Takes a motor's torque through a wheel hub to the first gear stage and on to a brake. Positions run along the axle from the wheel's mid-plane.

- Motor coupling: internal involute spline, module 0.5, 15 teeth, pressure angle 20°, shift +0.1, from -18.9 to -9.
- Hollow gear shaft around it: 9 mm bore, from -8 to 36.5.
- Three planets, 30 teeth, module 0.8, shift -0.4, at radius 16.8, from 37.6 to 46.6. They are in place when the shaft goes in, and leave an 8.6 mm circle free. Ratio to them 12 to 30.
- Bearing 12 x 24 x 6 mm at 57.5, the shaft's only one.
- Lip seal for an 11 mm shaft, lip near 67.
- Brake hub: 10 mm bore, 76 to 90, key 3 x 12 mm, circlips.
- Torque 3.9 Nm from the motor, 4 Nm from the brake; 3,000 rpm.
- 600 a year.

The spline has to pass between planets that are already fitted, so its outside is 8.4 mm in a free circle of 8.6. The 12-tooth sun is cut on the shaft, with a shift of +0.4 against undercut. Its tips are turned down to 11.6 mm, which keeps a land of 0.4 mm.

Between spline and sun the shank is 6 mm, below the spline's 6.35 mm root, so the hob runs out. At 3.9 Nm it sees 16 x 3,900 / (π x 6³) = 92 MPa. Behind the sun the shaft is 8 mm, again under the tooth root.

One bearing is enough, because the planets centre the sun and the coupling holds the far end.

Toward the brake the shaft steps down 12, 11, 10. The bearing slides on without touching the seal's track, and the lip passes grooves and keyseat without being cut.

It is turned from 16MnCr5, hobbed, case hardened and ground.

The part in build123d (millimetres):

```python
"""Input shaft. From the coupling through the carrier to the brake, with a spline and the first sun cut on it.
It steps down 12, 11, 10, so that the bearing clears the seal's track, and the seal's lip the grooves and the keyseat"""

import math
from build123d import *

EDGE = 0.5  # chamfer on edges and lead-ins
SEAT_FIT = 0.01  # turning shafts in bearings are m5
B6901 = (12, 24, 6)
SHAFT_CLIPS = {10: (9.6, 1, 1.3), 12: (11.5, 1, 1.3), 18: (17, 1.2, 1.3), 20: (19.2, 1.2, 1.3)}
PRESSURE_ANGLE = 20
M1 = 0.8
SUN1_Z = 12
SHIFT1 = 0.4
BACKLASH1 = 0.05
SUN1_TIP = 11.6
SHANK_D, SHAFT_D, SHAFT_COLLAR_D, BRAKE_SEAT_D = 6, 8, 14, 10
SHAFT_START, SHANK_START, SUN1_START, SUN1_END, SHAFT_COLLAR, SHAFT_BEARING, TRACK_START, TRACK_END, BRAKE_SEAT, SHAFT_END = -19, -6.5, 37, 47, 56, 57.5, 66, 71, 73, 93
DRIVE_SPLINE = (0.5, 15, 0.1)
DRIVE_SPLINE_D = 8.4
BRAKE_KEY, BRAKE_KEY_L, BRAKE_KEY_DEPTH = 3, 12, 1.8  # DIN 6885
COUPLING_END = -9
SHAFT_SEAL = (11, 22, 7)
HUB_START = 76
HUB_L = 14


def polar(r, angle):
    return r * math.cos(math.radians(angle)), r * math.sin(math.radians(angle))


def corners(rows):
    """(diameter, z[, chamfer]) rows as (radius, z) points, with the chamfers cut."""
    points, out = [Vector(d / 2, z) for d, z, *_ in rows], []
    for k, (p, row) in enumerate(zip(points, rows)):
        out += [p + (q - p).normalized() * row[2] for q in (points[k - 1], points[(k + 1) % len(rows)])] if len(row) > 2 else [p]
    return [(p.X, p.Y) for p in out]


def half_section(rows):
    with BuildSketch(Plane.XZ) as sketch:
        with BuildLine():
            Polyline(*corners(rows), close=True)
        make_face()
    return sketch.sketch


def ring_section(bore, outside, start, end):
    return half_section([(bore, start), (outside, start), (outside, end), (bore, end)])


def tooth_half(m, z, shift, backlash, r):
    """Half the angle that an involute tooth fills at radius r, in degrees."""
    alpha = math.radians(PRESSURE_ANGLE)
    at = math.acos(min(m * z / 2 * math.cos(alpha) / r, 1))
    return math.degrees((math.pi / 2 + 2 * shift * math.tan(alpha) - backlash / m) / z + math.tan(alpha) - alpha - math.tan(at) + at)


def tip_d(m, z, shift=0):
    return m * (z + 2 + 2 * shift)


def tooth_gaps(m, z, shift, backlash, at):
    """The gaps of a hobbed spur gear at height at; a tooth stands on +x."""
    root, tip = m * (z / 2 - 1.25 + shift), tip_d(m, z, shift) / 2 + 0.05
    start = max(root + 0.3 * m, m * z / 2 * math.cos(math.radians(PRESSURE_ANGLE)))
    left, right = ([polar(r, side * (180 / z - tooth_half(m, z, shift, backlash, r))) for r in (start, 0.6 * start + 0.4 * tip, tip)] for side in (1, -1))
    with BuildSketch() as gap:
        with BuildLine():
            ThreePointArc(right[0], (root, 0), left[0])
            ThreePointArc(*left)
            Polyline(left[2], (tip + m, 0), right[2])
            ThreePointArc(*right)
        make_face()
    with BuildSketch(Plane.XY.offset(at)) as gaps:
        with PolarLocations(0, z, start_angle=180 / z):
            add(gap.sketch)
    return gaps.sketch


SHAFT_BEARING_END = SHAFT_BEARING + B6901[2]
JOURNAL_D, TRACK_D = B6901[0] + SEAT_FIT, SHAFT_SEAL[0]
SHANK, SUN1_BLANK = [(DRIVE_SPLINE_D, COUPLING_END), (SHANK_D, SHANK_START), (SHANK_D, SUN1_START)], [(SUN1_TIP, SUN1_START, EDGE), (SUN1_TIP, SUN1_END)]
INPUT_SHAFT = [(0, SHAFT_START), (DRIVE_SPLINE_D, SHAFT_START, 0.8), *SHANK, *SUN1_BLANK,
               (SHAFT_D, SUN1_END), (SHAFT_D, SHAFT_COLLAR), (SHAFT_COLLAR_D, SHAFT_COLLAR), (SHAFT_COLLAR_D, SHAFT_BEARING), (JOURNAL_D, SHAFT_BEARING), (JOURNAL_D, TRACK_START - EDGE),
               (TRACK_D, TRACK_START), (TRACK_D, TRACK_END), (BRAKE_SEAT_D, BRAKE_SEAT), (BRAKE_SEAT_D, SHAFT_END, EDGE), (0, SHAFT_END)]
SHAFT_GROOVES = [(B6901[0], SHAFT_BEARING_END), (BRAKE_SEAT_D, HUB_START - SHAFT_CLIPS[BRAKE_SEAT_D][2]), (BRAKE_SEAT_D, HUB_START + HUB_L)]  # seat, start
BRAKE_KEY_AT = HUB_START + HUB_L / 2


def key_seat(w, length, d, depth, at):
    """The floor of a keyseat on the +x side of a shaft."""
    with BuildSketch(Plane.YZ.offset(d / 2 - depth)) as sketch:
        with Locations((0, at)):
            SlotOverall(length, w, rotation=90)
    return sketch.sketch


with BuildPart() as shaft:
    revolve(half_section(INPUT_SHAFT), Axis.Z)
    for seat, at in SHAFT_GROOVES:
        revolve(ring_section(SHAFT_CLIPS[seat][0], SHAFT_COLLAR_D, at, at + SHAFT_CLIPS[seat][2]), Axis.Z, mode=Mode.SUBTRACT)
    extrude(tooth_gaps(*DRIVE_SPLINE, BACKLASH1, SHAFT_START - 1), SHANK_START - SHAFT_START + 1, mode=Mode.SUBTRACT)
    extrude(key_seat(BRAKE_KEY, BRAKE_KEY_L, BRAKE_SEAT_D, BRAKE_KEY_DEPTH, BRAKE_KEY_AT), BRAKE_KEY, mode=Mode.SUBTRACT)
    extrude(tooth_gaps(M1, SUN1_Z, SHIFT1, BACKLASH1, SUN1_START - 1), SUN1_END - SUN1_START + 2, mode=Mode.SUBTRACT)

result = shaft.part
```
